Design the frame of a 245 g flying module that docks at 250 mm pitch by any of six faces (0, 60, 120 degrees and so on), indoors; 25 a year. With radii from the propeller's axis and heights from the floor, it carries a motor (three M2 screws, 14 mm circle, 24.5 mm high, 3.9 N thrust) under a 190 mm propeller sweeping 48 to 58 mm; a range finder at 17.5 mm, screws 37 mm apart; and wheel drives at 30, 150 and 270 degrees, axles 18 mm high, each with a bearer against a face 16.5 mm up, a bridge at 113 mm radius, screwed 24 mm either side, and an upright 17 x 14 mm encoder board at 101 mm radius, held by one screw 27 mm up. It also holds 12 mm square infrared boards mid-face at 119 mm, upright boards at 70, 196 and 324 degrees, a 42 x 21 x 23 mm battery at 89, a speed controller at 47, and four 6 x 4 x 3 mm magnets a face, whose joint bears 0.19 N m.

The frame must be light, stiff under the rotor and alike on six sides. At 25 a year a mould can't pay, so it is sintered PA12 in one piece, lying flat so that rails, ring and struts bend within the layers.

Each side is an S of two arcs, 7.5 mm out and in, which nests in any other side. Rails of 3 x 4 mm run at two levels 54 mm apart; that distance is the magnets' lever against bending. Round eyelets hold the magnets in rectangular pockets, open below, where the blocks can't turn in the glue.

Six 5.5 mm posts at 102 mm radius clear the propeller's tips by 4 mm. A 3 x 5 mm ring joins them and carries the seats for drives, boards and battery. Struts 3 mm wide and 7 mm high hold the hub: stiff upright, narrow in the air stream. The hub is cut to 3 mm thick at the motor's screws, which leaves room for their heads from below.

The part in CadQuery (millimetres):

```python
"""Cage."""

import math
import cadquery as cq

PITCH = 250
FACES = range(0, 360, 60)
WHEEL_BAYS = (30, 150, 270)
APOTHEM = PITCH / 2
HALF_SIDE = APOTHEM * math.tan(math.radians(30))
LOBE, DOCK_RELIEF = 7.5, 0.3  # a side falls back so far toward its middle, so that the modules meet at their magnets
LOBE_R = (HALF_SIDE**2 / 4 + LOBE**2) / (2 * LOBE)
RAIL_W, RAIL_H, RAIL_EDGE = 3, 4, 1.2
RAIL_LEVELS = (4, 58)
ARCH_R = 125.3
RIB = ((121, 30), (125.8, 60))
EYELET_ANGLE, EYELET_BACK = 16, 4.2  # from the crown of a lobe; behind the docking face
EYELET_D, EYELET_HOLE, EYELET_BLEND, EYELET_EDGE = 8.2, 3.4, 1.5, 0.5
MAGNET, MAGNET_WALL, GLUE_PLAY = (4, 6, 3), 0.85, 0.2  # poled along its first size
POST_R, POST_D, POST_Z0, POST_Z1 = 102, 5.5, 3, 63
RING_R, RING_W, RING_H, RING_Z = 101.5, 3, 5, 19
RING_BOTTOM, RING_TOP = RING_Z - RING_H / 2, RING_Z + RING_H / 2
HUB_D, HUB_T, HUB_TOP, HUB_BLEND = 23, 3, 24.5, 2.5
STRUT_W, STRUT_H = 3, 7  # so deep that the rotor's whirl speed, some 13,000 rpm in flight, lies well above full speed
STRUT_BOTTOM = HUB_TOP - STRUT_H
BOSS_D = 4.6
TINY, BOARD_SCREW, BRIDGE_SCREW, SENSOR_SCREW = (1.6, 6), (2, 6), (2, 8), (2.5, 18)
PILOT = {TINY: 1.25, BOARD_SCREW: 1.6, BRIDGE_SCREW: 1.6, SENSOR_SCREW: 2}
M2_CLEAR = 2.3
MOTOR_PCD, MOTOR_SCREW_ANGLES, MOTOR_SPIGOT = 14, (90, 210, 330), 8.4
WHEEL_R = 18
LEAD_IN = 0.3
AXLE_U = 100.5
BEARER_U0 = 94.5
BEARER_W = 7
BEARER_PLAY = 0.1
BEARER_FOOT = 18.6
BEARER_SCREW_U = 97.3
BEARER_SCREW_V = 6.8
LUG_V, LUG_D, LUG_U = 24, 5.5, 113
SENSOR_HOLES = 37
SENSOR_BOSS_D = 6
BATTERY_BAY = 89
BATTERY_U = 103.5
ESC_BAY, ESC_U, ESC_Z, ESC = 47, 104, RING_TOP, (6, 20, 17)
BOARD_U = 108
BOARDS = {
    "main": dict(bay=324, size=(54, 34), z=26, screws=(-16, 16), rests=()),
    "radio": dict(bay=196, size=(36, 34), z=26, screws=(4.5, 14), rests=(-12,)),
    "power": dict(bay=70, size=(25, 32), z=25, screws=(-8, 8), rests=()),
}
THIN_BOARD_T = 0.8
LINK_U, LINK_SIZE, LINK_PLAY = 119.2, (12, 12), 0.2
LINK_Z = RING_BOTTOM + LINK_SIZE[1] / 2
STALK_W, HOLDER_T, HOLDER_LIP = 4, 1.6, 1.2
GUARD, GUARD_T, GUARD_U, GUARD_EYE = (13.5, 7.5), 2.8, 120.8, 2.4  # the holder's upright loop: height and depth
ENCODER_SIZE = (17, 14)
ENCODER_SCREW_Y = -1.5
ENCODER_U, ENCODER_Z, TONGUE_W = RING_R - 0.8, RING_TOP + ENCODER_SIZE[1] / 2, 4.4


def bay(angle):
    return cq.Location((0, 0, 0), (0, 0, 1), angle)


def at(angle, u, v=0, z=0):
    c, s = math.cos(math.radians(angle)), math.sin(math.radians(angle))
    return cq.Vector(u * c - v * s, u * s + v * c, z)


def outward(u, v=0, z=0, angle=0):
    """The workplane that faces out of a bay: x along v, y up."""
    return cq.Workplane(cq.Plane(origin=at(angle, u, v, z), xDir=at(angle, 0, 1), normal=at(angle, 1)))


def placed(body, places):
    """Copies of a body, one at each place."""
    return cq.Workplane().newObject([body.val().moved(place) for place in places])


def rounded_rect(width, height, radius):
    return cq.Sketch().rect(width, height).vertices().fillet(radius)


def arc_centre(start, middle, end):
    p, q = middle - start, end - start
    pp, qq, area = p.dot(p), q.dot(q), 2 * (p.x * q.y - p.y * q.x)
    return start + cq.Vector((q.y * pp - p.y * qq) / area, (p.x * qq - q.x * pp) / area, 0)


def arc_side(start, middle, end, inset, bend):
    """A side for an outline: centre, radius and bend, which is 1 if the outline encloses the centre's side of the arc, else -1."""
    centre = arc_centre(start, middle, end)
    return centre, (start - centre).Length - bend * inset, bend


def blended(*sides):
    """A closed outline, anticlockwise. Each arc comes with the radius that blends it into the next; 0 leaves a slight outward kink."""
    corners = []
    for ((c1, r1, bend1), blend), ((c2, r2, bend2), _) in zip(sides, sides[1:] + sides[:1]):
        reach1, reach2 = r1 - bend1 * blend, r2 - bend2 * blend
        span = c2 - c1
        along = (span.dot(span) + reach1**2 - reach2**2) / (2 * span.Length)
        aside = math.sqrt(reach1**2 - along**2) * bend1 * bend2 * (1 if blend else -1)
        x = span.normalized()
        middle = c1 + x * along + cq.Vector(-x.y, x.x, 0) * aside
        corners.append((middle, c1 + (middle - c1).normalized() * r1, c2 + (middle - c2).normalized() * r2))
    edges = []
    for i, ((centre, radius, bend), blend) in enumerate(sides):
        start = corners[i - 1][2]
        middle, end, following = corners[i]
        a0 = math.atan2(start.y - centre.y, start.x - centre.x)
        a1 = math.atan2(end.y - centre.y, end.x - centre.x)
        half_way = a0 + bend * ((a1 - a0) * bend % (2 * math.pi)) / 2
        edges.append(cq.Edge.makeThreePointArc(start, centre + at(math.degrees(half_way), radius), end))
        if blend:
            crown = middle + ((end + following) * 0.5 - middle).normalized() * blend
            edges.append(cq.Edge.makeThreePointArc(end, crown, following))
    return cq.Wire.assembleEdges(edges)


def eyelet_places():
    """The middle of each eyelet, with x out of the docking face toward its mate: first on the six bulges, then in the six hollows."""
    spot = cq.Vector(LOBE - LOBE_R, HALF_SIDE / 2, 0) + at(EYELET_ANGLE, LOBE_R)
    return [
        bay(a) * cq.Location(cq.Vector(APOTHEM, 0, 0) + spot * side) * bay(EYELET_ANGLE) * cq.Location((-EYELET_BACK, 0, 0))
        for side in (1, -1)
        for a in FACES
    ]


MAGNET_SEAT = cq.Location((EYELET_BACK - MAGNET_WALL - (MAGNET[0] + GLUE_PLAY) / 2, 0, MAGNET[2]))


def magnet_pocket():
    """Open below, with a lead-in at its ends. The block lies flush only with its poles square to the face, and can't turn while the glue sets."""
    half, depth = (MAGNET[1] + GLUE_PLAY) / 2, MAGNET[2]
    return (
        cq.Workplane("YZ")
        .polyline([
            (-half - LEAD_IN, -depth),
            (half + LEAD_IN, -depth),
            (half, LEAD_IN - depth),
            (half, 0),
            (-half, 0),
            (-half, LEAD_IN - depth),
        ])
        .close()
        .extrude((MAGNET[0] + GLUE_PLAY) / 2, both=True)
    )


def docking_side(a, inset=0):
    """The hollow and the bulge of one side. Each of the six is an S of two arcs, so that any side nests in any other."""
    return [
        arc_side(
            at(a, APOTHEM - DOCK_RELIEF),
            at(a, APOTHEM - DOCK_RELIEF / 2 + side * LOBE, side * HALF_SIDE / 2),
            at(a, APOTHEM, side * HALF_SIDE),
            inset,
            side,
        )
        for side in (-1, 1)
    ]


def at_eyelet(shape):
    return any(
        shape.distance(cq.Vertex.makeVertex(*place.toTuple()[0])) < EYELET_BACK + DOCK_RELIEF for place in eyelet_places()
    )


def arch_window():
    """The wide opening within the arches, which run round the posts."""
    post_centre = at(0, POST_R)
    arch_centre = arc_centre(post_centre, at(30, ARCH_R), at(60, POST_R))
    spring = post_centre + (arch_centre - post_centre).normalized() * (RAIL_W / 2)
    window = cq.Workplane().moveTo(spring.x, -spring.y)
    for a in FACES:
        window = window.threePointArc(at(a, POST_R - RAIL_W / 2), at(a, spring.x, spring.y)).threePointArc(
            at(a + 30, ARCH_R - RAIL_W / 2), at(a + 60, spring.x, -spring.y)
        )
    return window.close().val()


def rail_plan():
    """The docking sides with the round eyelets blended into them, and the arches and ribs that spring from the posts."""
    eyelets = [(cq.Vector(*place.toTuple()[0]), EYELET_D / 2, -1) for place in eyelet_places()]
    outline, windows = [], [arch_window()]
    for i, a in enumerate(FACES):
        hollow, bulge = docking_side(a)
        outline += [(hollow, 0), (bulge, 2)]

        hollow, bulge = docking_side(a, RAIL_W)
        next_hollow = docking_side(a + 60, RAIL_W)[0]
        last_arch, arch = (
            arc_side(at(b, POST_R), at(b + 30, ARCH_R), at(b + 60, POST_R), RAIL_W / 2, -1) for b in (a - 60, a)
        )
        rib_outside, rib_inside = (
            arc_side(at(a, POST_R), *(at(a, *p) for p in RIB), RAIL_W / 2, bend) for bend in (-1, 1)
        )
        windows.append(blended((hollow, 0), (bulge, 0.3), (rib_outside, 0.3), (last_arch, 0.3)))
        windows.append(
            blended(
                (rib_inside, EYELET_BLEND),
                (eyelets[i], EYELET_BLEND),
                (bulge, 0.3),
                (next_hollow, EYELET_BLEND),
                (eyelets[6 + (i + 1) % 6], EYELET_BLEND),
                (next_hollow, 0.3),
                (arch, 0.3),
            )
        )
    return cq.Face.makeFromWires(blended(*outline), windows)


def rail_layer():
    """One level of rails. Each eyelet takes its magnet from below, and shows it through the hole in its roof."""
    layer = cq.Workplane(obj=cq.Solid.extrudeLinear(rail_plan(), cq.Vector(0, 0, RAIL_H)))
    layer = layer.faces(">Z").edges().fillet(RAIL_EDGE)
    for by_magnet, radius in ((False, RAIL_EDGE), (True, EYELET_EDGE)):  # the lower edges that pass a pocket leave its wall whole
        edges = [e for wire in layer.faces("<Z").wires().vals() if at_eyelet(wire) == by_magnet for e in wire.Edges()]
        layer = layer.newObject(edges).fillet(radius)
    layer = layer.cut(placed(magnet_pocket(), [place * MAGNET_SEAT for place in eyelet_places()]))
    return layer.cut(cq.Workplane().pushPoints(eyelet_places()).circle(EYELET_HOLE / 2).extrude(RAIL_H))


def spider():
    """The motor's hub, blended into its three struts and the two bosses for the range finder."""
    origin = (0, 0, STRUT_BOTTOM)
    along_sensor = cq.Plane(origin=origin, xDir=(0, -1, 0), normal=(0, 0, 1))
    sensor_points = [(0, -SENSOR_HOLES / 2), (0, SENSOR_HOLES / 2)]
    strut = cq.Workplane(origin=origin).rect(BEARER_SCREW_U, STRUT_W, centered=(False, True)).extrude(STRUT_H)
    # room for the heads of the motor's screws
    head_room = (
        cq.Workplane(origin=(MOTOR_PCD / 4, 0, HUB_TOP - HUB_T))
        .slot2D(MOTOR_PCD / 2 + BOSS_D, BOSS_D)
        .extrude(-STRUT_H)
    )
    return (
        cq.Workplane(along_sensor)
        .circle(HUB_D / 2)
        .extrude(STRUT_H)
        .union(placed(strut, map(bay, WHEEL_BAYS)))
        .union(cq.Workplane(along_sensor).rect(SENSOR_HOLES, STRUT_W).extrude(STRUT_H))
        .union(cq.Workplane(along_sensor).rarray(SENSOR_HOLES, 1, 2, 1).circle(SENSOR_BOSS_D / 2).extrude(STRUT_H))
        .edges("|Z")
        .filter(lambda e: math.hypot(e.Center().x, e.Center().y) < SENSOR_HOLES)
        .fillet(HUB_BLEND)
        .faces("<Z or >Z")
        .edges()
        .filter(lambda e: e.Center().Length < BEARER_U0)
        .fillet(RAIL_EDGE)
        .copyWorkplane(cq.Workplane(origin=(0, 0, HUB_TOP)))
        .pushPoints([(0, 0)])
        .cskHole(MOTOR_SPIGOT + 0.2, MOTOR_SPIGOT + 0.8, 90)
        .pushPoints([at(a, MOTOR_PCD / 2) for a in MOTOR_SCREW_ANGLES])
        .hole(M2_CLEAR)
        .pushPoints(sensor_points)
        .hole(PILOT[SENSOR_SCREW])
        .cut(placed(head_room, map(bay, MOTOR_SCREW_ANGLES)))
    )


def link_holder():
    """Cradles an infrared board from behind, below and both sides. Its loop stands proud of the lenses, and takes the knocks of docking."""
    half, floor = LINK_SIZE[0] / 2 + LINK_PLAY, RING_BOTTOM - LINK_PLAY
    guard = (
        cq.Workplane("XZ", origin=(GUARD_U, half, LINK_Z))
        .slot2D(*GUARD, 90)
        .extrude(-GUARD_T)
        .faces("|Y")
        .edges()
        .fillet(0.8)
        .cut(cq.Workplane("XZ", origin=(GUARD_U, half, LINK_Z)).circle(GUARD_EYE / 2).extrude(-GUARD_T))
    )
    top = RING_Z + STALK_W / 2
    height = top - floor + HOLDER_LIP
    return (
        outward(LINK_U - HOLDER_T, 0, top - height / 2)
        .placeSketch(rounded_rect(2 * (half + HOLDER_LIP), height, HOLDER_LIP - LINK_PLAY))
        .extrude(HOLDER_T + 2 * THIN_BOARD_T)
        .cut(outward(LINK_U, 0, floor).box(2 * half, LINK_SIZE[1], LINK_SIZE[1], centered=(True, False, False)))
        .union(guard)
    )


def post():
    """A post with the stalk and holder for its infrared board."""
    stalk = (
        outward(POST_R, 0, RING_Z)
        .placeSketch(rounded_rect(STALK_W, STALK_W, RAIL_EDGE))
        .extrude(LINK_U - HOLDER_T - POST_R)
    )
    return (
        cq.Workplane(origin=(POST_R, 0, POST_Z0))
        .circle(POST_D / 2)
        .extrude(POST_Z1 - POST_Z0)
        .faces("|Z")
        .edges()
        .fillet(0.9)
        .union(stalk)
        .union(link_holder())
        .cut(outward(LINK_U, 0, RING_Z).circle(PILOT[TINY] / 2).extrude(-TINY[1]))
    )


def wheel_mount():
    """At a strut's end: the pad for the wheel bearer, the encoder's tongue and the bridge's lugs."""
    pad = (
        cq.Workplane(origin=(0, 0, RING_BOTTOM))
        .polyline([
            (BEARER_U0, -BEARER_FOOT / 2),
            (AXLE_U, -BEARER_FOOT / 2 - 6),
            (RING_R, 0),
            (AXLE_U, BEARER_FOOT / 2 + 6),
            (BEARER_U0, BEARER_FOOT / 2),
        ])
        .close()
        .extrude(RING_H)
    )
    height = ENCODER_Z + ENCODER_SCREW_Y + TONGUE_W / 2 - RING_Z
    tongue = (
        outward(ENCODER_U, 0, RING_Z + height / 2)
        .placeSketch(rounded_rect(TONGUE_W, height, 2))
        .extrude(THIN_BOARD_T - TINY[1] - 0.2)
    )
    mount = pad.union(tongue)
    start = math.sqrt(RING_R**2 - LUG_V**2)
    for v in (-LUG_V, LUG_V):
        lug = outward(start - 0.3, v, WHEEL_R).circle(LUG_D / 2).extrude(LUG_U - start + 0.3)
        mount = mount.union(lug.faces(">X").edges().chamfer(LEAD_IN))
    return mount


def wheel_mount_holes():
    """The notch that locates the bearer, and the screws' pilots."""
    notch = cq.Workplane(origin=(AXLE_U - BEARER_PLAY, 0, RING_TOP - 2 * RING_H)).box(
        2 * RING_W, BEARER_W + 2 * BEARER_PLAY, 2 * RING_H, centered=(False, True, False)
    )
    bearer_pilots = (
        cq.Workplane(origin=(BEARER_SCREW_U, 0, RING_Z))
        .pushPoints([(0, -BEARER_SCREW_V), (0, BEARER_SCREW_V)])
        .circle(PILOT[BRIDGE_SCREW] / 2)
        .extrude(RING_H, both=True)
    )
    encoder_pilot = outward(ENCODER_U, 0, ENCODER_Z + ENCODER_SCREW_Y).circle(PILOT[TINY] / 2).extrude(-TINY[1])
    lug_pilots = (
        outward(LUG_U, 0, WHEEL_R)
        .pushPoints([(-LUG_V, 0), (LUG_V, 0)])
        .circle(PILOT[BRIDGE_SCREW] / 2)
        .extrude(2 - BRIDGE_SCREW[1])
    )
    return notch.union(bearer_pilots).union(encoder_pilot).union(lug_pilots)


def make_cage():
    cage = (
        cq.Workplane(origin=(0, 0, RING_BOTTOM))
        .circle(RING_R + RING_W / 2)
        .circle(RING_R - RING_W / 2)
        .extrude(RING_H)
        .faces("|Z")
        .edges()
        .fillet(RAIL_EDGE)
        .union(placed(wheel_mount(), map(bay, WHEEL_BAYS)))
        .union(spider())
    )

    # Seats for the battery, the speed controller and the upright boards
    cage = cage.union(
        outward(BATTERY_U, 0, RING_Z, BATTERY_BAY).placeSketch(rounded_rect(26, RING_H - 1, 1)).extrude(-3)
    )
    cage = cage.union(outward(RING_R, 0, RING_Z, ESC_BAY).rect(5, RING_H).extrude(ESC_U + ESC[0] - 1 - RING_R))
    cage = cage.union(outward(ESC_U, 0, ESC_Z + 8 / 2, ESC_BAY).placeSketch(rounded_rect(6, 8, 1)).extrude(-1.6))
    for b in BOARDS.values():
        for v in b["screws"] + b["rests"]:
            boss = outward(BOARD_U, v, RING_Z, b["bay"]).circle(BOSS_D / 2)
            cage = cage.union(boss.extrude(math.sqrt(RING_R**2 - v**2) - BOARD_U))
        for v in b["screws"]:
            pilot = outward(BOARD_U, v, RING_Z, b["bay"]).circle(PILOT[BOARD_SCREW] / 2)
            cage = cage.cut(pilot.extrude(-BOARD_SCREW[1]))
    cage = cage.cut(placed(wheel_mount_holes(), map(bay, WHEEL_BAYS)))

    cage = cage.union(placed(post(), map(bay, FACES)))
    return cage.union(placed(rail_layer(), [cq.Location((0, 0, z)) for z in RAIL_LEVELS]))


result = make_cage()
```
